Last gear of a micro servo: it turns the arm and the position sensor together. Heights in mm from its underside; angles from the driving pinion's side.
- Pinion: 8 teeth, module 0.4, 25°, shift +0.15, 4.1 over the tips, 5.2 away, from -0.15 to 3.2. A wheel under it, top -0.15, comes within 1.3 of this axis; a gear on this axis ends at -0.05.
- Roof: underside 3.25, bearing bore 4.8, up to 4.95.
- Sensor shaft from below: 1.4, ending at 3.75, with flats 1.0 apart from 2.15 up. No play allowed.
- Arm from 5.25 up: 20-tooth serration, 4.4 over tips, 4.0 at roots, floor at 8.55. Its 2 mm screw ends at 4.75.
- Stops: fixed faces at ±73°, from radius 4.05 out. Travel 95° each way from neutral; walls at 4.45.
- Stall: 0.08 N m; pushrod 17 N sideways at 9.65.
- 200,000 a year.

Arm, bearing, teeth and sensor must share one axis, so I make them one moulding, in acetal, which runs in a plain bore.

From the bottom up there are 18 teeth 3.2 high, a 4.7 journal with 0.1 of play in the roof, and the serration up to 8.55. A lug 24° wide points away from the pinion at neutral. At radius 4.35 it overlaps the stops by 0.3, and with the journal's play taken up it presses on them at about 25 MPa.

The sensor's shaft goes into a blind socket, 0.02 tight on the round and 0.05 on the flats, so the sensor follows the arm without play. The flats in the socket begin 0.3 above the shaft's shoulder, so the shaft stops on the socket's floor. A web of 0.5 parts that floor from the screw's 1.7 pilot.

The gate is on the underside, opposite the lug, which keeps the weld line out of the working teeth. It sits in a well 0.15 deep, clear of the wheel below.

The model, in build123d:

```python
"""Output gear, standing on z = 0 with its pinion toward +x. Levels (_Z, _TOP and a gear's z) count from the servo's underside, 14.35 lower."""

from collections import namedtuple
from math import acos, cos, degrees, hypot, pi, radians, sin, tan
from build123d import *

FIT = 0.1
TIGHT = 0.02
END_FLOAT = 0.05
ENTRY, FUNNEL_H = 0.3, 0.2  # lead-in at a bore's mouth: its width a side and its depth
LEAD_IN = 0.2
ROOF_Z = 18.8
ROOF_T = 1.2
CEILING_Z = ROOF_Z - ROOF_T
Screw = namedtuple("Screw", "d length pitch head_d head_h pilot clear")
HORN_SCREW = Screw(2, 4.5, 0.6, 3.6, 0.9, 1.7, 2.2)
Stage = namedtuple("Stage", "module pinion wheel centres heading shift pinion_d wheel_d")  # heading: from pinion to wheel; shift: the pinion's; d: over the tips
STAGES = [
    Stage(0.2, 9, 31, 4, 180, 0.4, 2.3, 6.5),
    Stage(0.2, 10, 40, 5, 180, 0.35, 2.5, 8.3),
    Stage(0.25, 11, 31, 5.2, 180, 0.1, 3.3, 8.05),
    Stage(0.35, 9, 21, 5.2, 0, 0.05, 3.9, 7.8),
    Stage(0.4, 8, 18, 5.2, 180, 0.15, 4.1, 7.8),
]
PRESSURE_ANGLE, BACKLASH, ROOT_GAP = 25, 0.04, 0.2  # gap and shift are in modules
LONG_PIN_D = 1
WHEEL_GAP = 0.15  # between wheels that overlap
Gear = namedtuple("Gear", "stage z wheel_h pinion_h shaft_d")  # stage: the one that drives its wheel; z: its underside
POT_SHAFT_D = 1.4
POT_FLATS = 1
POT_SHAFT_TOP = 18.1
GEAR_2 = Gear(1, 10.4, 0.7, 1.3, LONG_PIN_D)
GEAR_3 = Gear(2, GEAR_2.z + GEAR_2.wheel_h + WHEEL_GAP, 1.05, 2, POT_SHAFT_D)
GEAR_4 = Gear(3, GEAR_3.z + GEAR_3.wheel_h + WHEEL_GAP, 1.75, 3.35, LONG_PIN_D)
OUTPUT_Z = GEAR_4.z + GEAR_4.wheel_h + WHEEL_GAP
OUTPUT_FACE = CEILING_Z - END_FLOAT - OUTPUT_Z
KEY_Z, SOCKET_WEB = 16.8, 0.5  # the socket's flats begin above the shaft's shoulder, so that the shaft's end stops on the web
KEY_TIGHT = 0.05  # across the flats, so that the wiper follows the horn without play
GATE_R, GATE_WELL_D, GATE_WELL_H = 1.9, 1.2, 0.15  # the well keeps the gate's mark clear of the fourth gear
JOURNAL_D, JOURNAL_TOP, JOURNAL_RUN = 4.8, 19.4, 0.1  # the play comes off the journal, which the pressed shaft swells by 0.01
SPLINE_D, SPLINE_ROOT_D, SPLINE_TEETH, SPLINE_TOP = 4.4, 4, 20, 22.9
LUG_HALF = 12
LUG_R = 4.35
UP = (Align.CENTER, Align.CENTER, Align.MIN)
DOWN = (Align.CENTER, Align.CENTER, Align.MAX)


def polar(r, angle):
    return r * cos(radians(angle)), r * sin(radians(angle))


def involute(angle):
    return tan(angle) - angle


def flank_foot(base_r, root_r, gap_half):
    """The radius at which one full round through the root meets both flanks of a gap without a corner; the base circle at the least."""
    angles = (radians(k / 20) for k in range(1200))
    angle = next(a for a in angles if base_r * (1 / cos(a) - involute(a) - gap_half) >= root_r)
    return base_r * hypot(1, max(angle - gap_half, 0))


def teeth_outline(stage, teeth, shift, tip_d, mate_d, first, z):
    """Involute teeth with round roots at level z; the first tooth points at the angle first."""
    alpha, pitch_r, gap = radians(PRESSURE_ANGLE), stage.module * teeth / 2, ROOT_GAP * stage.module
    base_r, tip_r, root_r = pitch_r * cos(alpha), tip_d / 2, stage.centres - mate_d / 2 - gap
    thickness = stage.module * (pi / 2 + 2 * shift * tan(alpha)) - BACKLASH / 2
    base_half = thickness / (2 * pitch_r) + involute(alpha)
    foot_r = flank_foot(base_r, root_r, pi / teeth - base_half)
    radii = [foot_r + (tip_r - foot_r) * k for k in (0, 0.4, 1)]
    half = [degrees(base_half - involute(acos(base_r / r))) for r in radii]
    step = 360 / teeth
    with BuildSketch(Plane.XY.offset(z)) as outline:
        with BuildLine():
            for k in range(teeth):
                at = first + k * step
                rising = [polar(r, at - h) for r, h in zip(radii, half)]
                falling = [polar(r, at + h) for r, h in zip(radii, half)]
                ThreePointArc(*rising)
                ThreePointArc(rising[-1], polar(tip_r, at), falling[-1])
                ThreePointArc(*falling)
                ThreePointArc(falling[0], polar(root_r, at + step / 2), polar(foot_r, at + step - half[0]))
        make_face()
    return outline.sketch


def wheel_outline(stage, z):
    """A gap lies on the line of centres; the wheel's shift makes up the centre distance."""
    alpha, teeth = radians(PRESSURE_ANGLE), stage.pinion + stage.wheel
    working = acos(stage.module * teeth * cos(alpha) / (2 * stage.centres))
    shift = (involute(working) - involute(alpha)) * teeth / (2 * tan(alpha)) - stage.shift
    return teeth_outline(stage, stage.wheel, shift, stage.wheel_d, stage.pinion_d, stage.heading + 180 + 180 / stage.wheel, z)


def serrated_outline(tip_d, root_d, teeth, z):
    tooth = [(root_d / 2, -0.4), (tip_d / 2, -0.1), (tip_d / 2, 0.1), (root_d / 2, 0.4)]
    with BuildSketch(Plane.XY.offset(z)) as outline:
        Polygon(*[polar(r, (k + part) * 360 / teeth) for k in range(teeth) for r, part in tooth], align=None)
    return outline.sketch


def spline_outline(play, z):
    return serrated_outline(SPLINE_D + play, SPLINE_ROOT_D + play, SPLINE_TEETH, z)


def flatted_outline(d, flats, z, x=0):
    with BuildSketch(Plane.XY.offset(z)) as outline:
        with Locations((x, 0)):
            Circle(d / 2)
            Rectangle(2 * d, flats, mode=Mode.INTERSECT)
    return outline.sketch


def sector_outline(inner_r, outer_r, start, end, z, x=0):
    with BuildSketch(Plane.XY.offset(z).shift_origin((x, 0, z))) as outline:
        with BuildLine():
            inner = CenterArc((0, 0), inner_r, start, end - start)
            outer = CenterArc((0, 0), outer_r, start, end - start)
            Line(inner @ 0, outer @ 0)
            Line(inner @ 1, outer @ 1)
        make_face()
    return outline.sketch


def funnel(bore_d, x, z, way, width=ENTRY):
    """The lead-in of a bore whose mouth lies at z and which runs up (way 1) or down (way -1) from there."""
    with BuildPart() as cone:
        with Locations(Plane((x, 0, z), z_dir=(0, 0, way))):
            Cone(bore_d / 2 + width, bore_d / 2, FUNNEL_H, align=UP)
    return cone.part


journal_h, top = JOURNAL_TOP - OUTPUT_Z, SPLINE_TOP - OUTPUT_Z
with BuildPart() as gear:
    # Spline, with a lead-in for the horn
    extrude(spline_outline(0, journal_h), top - journal_h, dir=(0, 0, 1))
    with Locations((0, 0, top)):
        Cone(SPLINE_ROOT_D / 2 - FIT + top, SPLINE_ROOT_D / 2 - FIT, top, align=DOWN, mode=Mode.INTERSECT)
    # Journal, teeth and stop lug
    Cylinder((JOURNAL_D - JOURNAL_RUN) / 2, journal_h, align=UP)
    chamfer(gear.edges().filter_by(GeomType.CIRCLE).filter_by(lambda e: e.radius > SPLINE_D / 2 and e.center().Z > 1), LEAD_IN / 2)
    extrude(wheel_outline(STAGES[4], 0), OUTPUT_FACE, dir=(0, 0, 1))
    extrude(sector_outline(JOURNAL_D / 2, LUG_R, 180 - LUG_HALF, 180 + LUG_HALF, 0), OUTPUT_FACE - FIT, dir=(0, 0, 1))
    # Blind socket that grips the potentiometer shaft all round, plain and then keyed
    Cylinder((POT_SHAFT_D - TIGHT) / 2, KEY_Z - OUTPUT_Z, align=UP, mode=Mode.SUBTRACT)
    extrude(flatted_outline(POT_SHAFT_D - TIGHT, POT_FLATS - KEY_TIGHT, KEY_Z - OUTPUT_Z), POT_SHAFT_TOP - KEY_Z, mode=Mode.SUBTRACT)
    add(funnel(POT_SHAFT_D - TIGHT, 0, 0, 1), mode=Mode.SUBTRACT)
    add(funnel(POT_FLATS - FIT, 0, KEY_Z - OUTPUT_Z, 1, LEAD_IN), mode=Mode.SUBTRACT)
    with Locations((GATE_R, 0)):
        Cylinder(GATE_WELL_D / 2, GATE_WELL_H, align=UP, mode=Mode.SUBTRACT)
    # Pilot for the horn screw
    with Locations((0, 0, top)):
        CounterSinkHole(HORN_SCREW.pilot / 2, HORN_SCREW.clear / 2, SPLINE_TOP - POT_SHAFT_TOP - SOCKET_WEB, 60)

result = gear.part
```
